This is the base of a tracked pool robot, flooded and in chlorinated water; 30,000 a year. In mm from the pool floor (x forward, y left, z up), it carries:
a 2.1 kg motor block on screws at x -134.5 and -15.5, y ±48, z 22, whose 30 mm boss leaves leftward at x -89, z 55; side frames at y ±92, held at x/z -50/80, -52/28, 67/76 and 65/24; a canister with a 142 x 29 inlet at x 87, z 108.5; a rear housing of radius 53 about x -117, z 56, screwed at x -138, y ±74, z 89; and the shell at x 163, y ±39, z 102.5 and x 9, y ±108, z 135.5.
Shafts pass the sides at x/z -121/56, -153/57 and, on the right, -120/88. A 99 mm brush turns about x 131, z 48. Tracks run outside y ±103, up to z 112. Lifting by the nose pulls 130 N through the shell points, and water must then drain rearward.

Nearly every group of the robot bolts to this piece, so I want one moulding that sets all the positions. PP is tough, light in water and takes thread-forming screws. The floor is 2.5 mm thick and lies 9 mm above the pool floor.

A slot of 155 x 28.5 mm opens just behind the brush, and its duct leans forward over the brush's bay to end 0.05 mm under the canister. The bay has a radius of 51.5 mm, which leaves the blades 2 mm.

Each side frame plugs on to four spigots 11 mm long, so they locate it and carry shear, and the screws only clamp. The slot for the motor block's boss is open at the top, so the block drops straight in. Wings over the tracks close the body from below, so that little water bypasses the inlet. Three windows of 28 x 7 mm at the back let the water out, with pegs above them for a rubber flap.

Side cores form the spigots and the drain.

The part in CadQuery (millimetres):

```python
"""Chassis."""

import math
import cadquery as cq

DRAFT = 0.7  # degrees, on every moulded wall that has no other
WALL = 2.5
SCREW_HOLE, SCREW_PILOT, BOSS = 3.9, 2.8, 8  # thread-forming screw 3.5 x 13
SEAM_Z, SEAM_RISE = 224, 0.14
SEAM = [(185, 102), (150, 105.5), (105, 110), (47, 119), (-5, 133), (-53, 155), (-84, 179.6), (-99.6, 202.6), (-104.4, SEAM_Z)]
NOSE_SCREW = (163, 39)  # a driver reaches it between the blades of the brush
TAB_SCREW, TAB_SEAT, WING_Z = (9, 108), 135.5, 122.5  # joins the lower shell to the chassis, and is reached through the canister's opening
NECK_FRONT = -4
INLET_Z = 108.5
REAR, FRONT = (-121, 56), (131, 48)
RAKE = math.degrees(math.atan2(REAR[1] - FRONT[1], FRONT[0] - REAR[0]))
CHASSIS_Y = 92
FLOOR_Z = 9
HOUSING_R = 53
BAY_R = 51.5
HOOD_Z, HOUSING_SEAM = FRONT[1] + BAY_R, 50
FRAME_STATIONS, FRAME_OFFSET, SPIGOT = (70, 187), 26, 11  # along the frame from the rear axle
TAIL = (-117, 56)  # centre of the round rear housing
HOUSING_SCREW, HOUSING_SEAT = (-138, 74), 89
DRAIN_X, DRAIN_LEAN, DRAIN_PEGS, DRAIN_PEG_Z, DRAIN_WINDOWS = -163, 0.6, (-57, -19, 19, 57), 65, (-38, 0, 38)
SHAFT = 8
COLLAR = 11
MODULE = 2
PINION_TEETH = 12
RING_TEETH = 44
CENTRES = MODULE * (RING_TEETH - PINION_TEETH) / 2
BOX_Z = 22
BOX_FEET = [(x, y) for x in (-134.5, -15.5) for y in (-48, 48)]
SEAL_BOSS = 30.4
SIDE, NOSE = cq.Plane.XZ(), cq.Plane.YZ()  # sketches in x, z and in y, z


def polar(r, degrees, centre=(0, 0)):
    return centre[0] + r * math.cos(math.radians(degrees)), centre[1] + r * math.sin(math.radians(degrees))


def on_axle_line(along, across=0):
    """x, z of a point of the side frame."""
    return polar(across, 90 - RAKE, polar(along, -RAKE, REAR))


DRIVE, CROSS, BACKSTOP = on_axle_line(CENTRES), on_axle_line(-CENTRES), on_axle_line(0, CENTRES)


def both(half):
    """A whole outline from the half on one side of the middle line."""
    return [*half, *((x, -y, *r) for x, y, *r in half[::-1])]


def rectangle(x0, x1, y0, y1):
    return [(x0, y0), (x1, y0), (x1, y1), (x0, y1)]


def grown(corners, grow):
    """The corners (x, y, radius) of an outline that is moved outward by grow."""
    points, moved = [cq.Vector(c[0], c[1]) for c in corners], []
    hand = math.copysign(1, sum(a.cross(b).z for a, b in zip(points, points[1:] + points[:1])))
    for k, p in enumerate(points):
        a, b = (p - points[k - 1]).normalized(), (points[(k + 1) % len(points)] - p).normalized()
        q = p + cq.Vector(a.y + b.y, -a.x - b.x) * (hand * grow / (1 + a.dot(b)))
        r = corners[k][2] if len(corners[k]) > 2 else 0
        moved.append((q.x, q.y, max(r + grow * math.copysign(1, a.cross(b).z * hand), 0.3) if r else 0))
    return moved


def outline(corners, grow=0.0, z=0.0, at=cq.Plane.XY()):
    """A closed wire through corners (x, y, radius), moved outward by grow."""
    corners = grown(corners, grow)
    points = [cq.Vector(x, y) for x, y, _ in corners]
    pen = cq.Workplane(at).workplane(offset=z)
    for k, p in enumerate(points):
        a, b, r = (p - points[k - 1]).normalized(), (points[(k + 1) % len(points)] - p).normalized(), corners[k][2]
        turn = math.atan2(a.cross(b).z, a.dot(b))
        reach = r * math.tan(abs(turn) / 2)
        start = p - a * reach
        pen = pen.lineTo(start.x, start.y) if k else pen.moveTo(start.x, start.y)
        if r:
            middle, end = p + (b - a).normalized() * (r / math.cos(turn / 2) - r), p + b * reach
            pen = pen.threePointArc((middle.x, middle.y), (end.x, end.y))
    return pen.close()


def loft(*sections):
    return cq.Workplane(obj=cq.Solid.makeLoft([s.val() for s in sections], True))


def prism(corners, z0, z1, draft=DRAFT, grow=0.0, true_at=None):
    """The outline from z0 to z1, narrowing that way by its draft; it has its own size at true_at (z0)."""
    lean = math.tan(math.radians(draft)) * math.copysign(1, z1 - z0)
    return loft(*(outline(corners, grow - lean * (z - (z0 if true_at is None else true_at)), z) for z in (z0, z1)))


def post(d, z0, z1, centre=(0, 0), draft=DRAFT, at=cq.Plane.XY()):
    """A round boss or core pin: d across at z0, narrowing toward z1."""
    if not draft:
        return cq.Workplane(at).workplane(offset=z0).moveTo(*centre).circle(d / 2).extrude(z1 - z0)
    height = abs(z1 - z0)
    tip = d / 2 - height * math.tan(math.radians(draft))
    base, direction = at.toWorldCoords((*centre, z0)), at.zDir * math.copysign(1, z1 - z0)
    return cq.Workplane(obj=cq.Solid.makeCone(d / 2, tip, height, base, direction))


def bore(d, z0, z1, centre=(0, 0), at=cq.Plane.XY()):
    return post(d, z0, z1, centre, 0, at)


def across(d, y0, y1, centre, draft=0):
    """A round along y, at centre (x, z)."""
    return post(d, -y0, -y1, centre, draft, SIDE)


def block(x0, x1, y0, y1, z0, z1):
    return cq.Workplane("XY", origin=(x0, y0, z0)).box(x1 - x0, y1 - y0, z1 - z0, centered=False)


def profile(corners, y0, y1):
    """An outline in x, z, drawn along y."""
    return outline(corners, z=-y0, at=SIDE).extrude(y0 - y1)


def together(*parts):
    return cq.Workplane("XY").newObject([shape for part in parts for shape in part.vals()])


def paired(*parts):
    half = together(*parts)
    return together(half, half.mirror("XZ"))


def below_seam(lift=0.0):
    """All that lies under and behind the upper shell's edge."""
    points = [(x + lift * (x < -70), z + lift) for x, z in SEAM]
    return (
        cq.Workplane("XZ")
        .workplane(offset=220)
        .spline(points)
        .lineTo(points[-1][0] - 100, points[-1][1] + 100 * SEAM_RISE)
        .lineTo(-230, 40)
        .lineTo(240, 40)
        .lineTo(240, points[0][1])
        .close()
        .extrude(-440)
    )


def hollow_tower(centre, top, foot, depth):
    """A screw tower that is open from below; depth under its outside."""
    return post(14 - 2 * depth, top - depth, foot - depth, centre, -DRAFT)


WING = [(NECK_FRONT + 0.5, WING_Z), (20, WING_Z), (47, 117.8), (105, 108.6), (172, HOOD_Z + 2.6)]  # their top; its rear corner stands 10 under the shell's edge
WING_THICK = [(90, 3.2), (145, 2.3)]  # y, thickness
WING_PLAN = both([(-200, 130), (50, 143.9, 900), (148.6, 137.9, 4), (161.2, 124.4, 4), (171.3, 62, 700)])
WING_RIM = 2.2
DUCT_TOP = INLET_Z - 0.05
SPIGOTS = [on_axle_line(along, side * FRAME_OFFSET) for along in FRAME_STATIONS for side in (1, -1)]


def brush_bay(r):
    x, z = FRONT
    return profile([(x - r - 0.45, 0), (220, 0), (220, z + r), (x - r + 0.5, z + r, r - 0.6)], -100, 100)


x, z = TAIL
inner_r, seat = HOUSING_R - WALL, SEAL_BOSS / 2 - 0.2

wings = loft(*(outline([*WING, *((p, q - thick) for p, q in WING[::-1])], z=-y, at=SIDE) for y, thick in WING_THICK))
rim = (
    profile([*((p, q - 1) for p, q in WING), (WING[-1][0], 140), (WING[0][0], 140)], -150, 150)
    .intersect(below_seam(-0.35))
    .cut(
        prism(WING_PLAN, 95, 145, -DRAFT, -WING_RIM, 110)
        .cut(paired(prism(rectangle(-10, WING[0][0] + WING_RIM, 122, 150), 95, 145, true_at=WING_Z)))
    )
)

duct = loft(outline(rectangle(43.5, 105.6, -80.4, 80.4), z=0), outline(rectangle(69.7, 104.4, -79.2, 79.2), z=DUCT_TOP))
throat = loft(outline(rectangle(48.3, 77, -77.5, 77.5), z=FLOOR_Z - 1), outline(rectangle(72.5, 75.9, -76.4, 76.4), z=DUCT_TOP + 1))
mouth = loft(outline(rectangle(76.2, 101.4, -76.9, 76.9), z=FRONT[1]), outline(rectangle(72.7, 102.2, -77.6, 77.6), z=DUCT_TOP + 1))

upstand = prism(rectangle(DRAIN_X, DRAIN_X + 2.1, -91, 91), 20, 79, DRAIN_LEAN, true_at=DRAIN_PEG_Z)
stays = [prism(rectangle(DRAIN_X - 8, DRAIN_X + 1, y - 1.3, y + 1.3), HOUSING_SEAM, 25, -DRAFT / 2) for y in DRAIN_PEGS]
standing = together(
    duct,
    upstand,
    *stays,
    paired(hollow_tower(HOUSING_SCREW, HOUSING_SEAT, 0, 0)),
    *(post(BOSS, BOX_Z, 5, p, -DRAFT) for p in BOX_FEET),
)
room = (
    across(2 * inner_r, -95, 95, TAIL)
    .union(block(x, 200, -95, 95, 0, 140))
    .union(block(-200, x, -95, 95, HOUSING_SEAM, 140))
    .cut(brush_bay(BAY_R + 3))
    .intersect(prism(rectangle(-200, 200, -88.5, 88.5), FLOOR_Z + WALL, 140, -0.65))
    .cut(standing)
)

chassis = (
    across(2 * HOUSING_R, -CHASSIS_Y, CHASSIS_Y, TAIL)
    .intersect(block(-200, x, -100, 100, FLOOR_Z, HOUSING_SEAM))
    .union(across(2 * inner_r - 0.6, -CHASSIS_Y, CHASSIS_Y, TAIL).intersect(block(-200, x, -100, 100, HOUSING_SEAM, 120)))
    .union(profile([(x, FLOOR_Z), (WING[-1][0], FLOOR_Z), *WING[::-1], (WING[0][0], z + inner_r - 0.3), (x, z + inner_r - 0.3)], -CHASSIS_Y, CHASSIS_Y))
    .cut(brush_bay(BAY_R))
    .cut(room)
    .union(together(rim, paired(wings, post(BOSS + 0.3, WING_Z - 1, TAB_SEAT, TAB_SCREW))))
    .intersect(prism(WING_PLAN, 0, 140, true_at=110))
    .cut(together(throat, mouth.cut(brush_bay(BAY_R + 3))))
    .union(paired(*(across(BOSS + 1.1, CHASSIS_Y, CHASSIS_Y + SPIGOT, p, 1) for p in SPIGOTS)))
    .union(together(*(bore(3, DRAIN_X + 1, DRAIN_X - 3, (y, DRAIN_PEG_Z), NOSE) for y in DRAIN_PEGS)))  # the housing keeps the flap on them
    .cut(together(*(block(DRAIN_X - 1, DRAIN_X + 3.2, y - 14, y + 14, 54, 61) for y in DRAIN_WINDOWS)))
)

chassis = (
    chassis
    .cut(
        paired(
            *(across(SCREW_PILOT, CHASSIS_Y + SPIGOT, CHASSIS_Y - 0.5, p, DRAFT) for p in SPIGOTS),
            across(19.2, 95, 85, REAR, DRAFT),
            across(COLLAR, 95, 85, CROSS, DRAFT),
        )
    )
    .cut(
        profile(
            [
                (DRIVE[0] - seat, DRIVE[1] - seat, seat - 0.3),
                (DRIVE[0] + seat, DRIVE[1] - seat, seat - 0.3),
                (DRIVE[0] + seat + 0.8, 120),
                (DRIVE[0] - seat - 0.8, 120),
            ],
            85,
            95,
        )
    )  # pilots the motor block's boss
    .cut(across(SHAFT + 0.8, -95, -85, BACKSTOP, DRAFT))
    .cut(
        paired(
            hollow_tower(HOUSING_SCREW, HOUSING_SEAT, 0, WALL),
            *(bore(SCREW_HOLE, 85, 130, p) for p in (HOUSING_SCREW, NOSE_SCREW)),
            post(SCREW_PILOT, TAB_SEAT, WING_Z + 0.5, TAB_SCREW),
        )
    )
    .cut(together(*(post(SCREW_PILOT, BOX_Z, FLOOR_Z + 2, p) for p in BOX_FEET)))
)

result = chassis
```
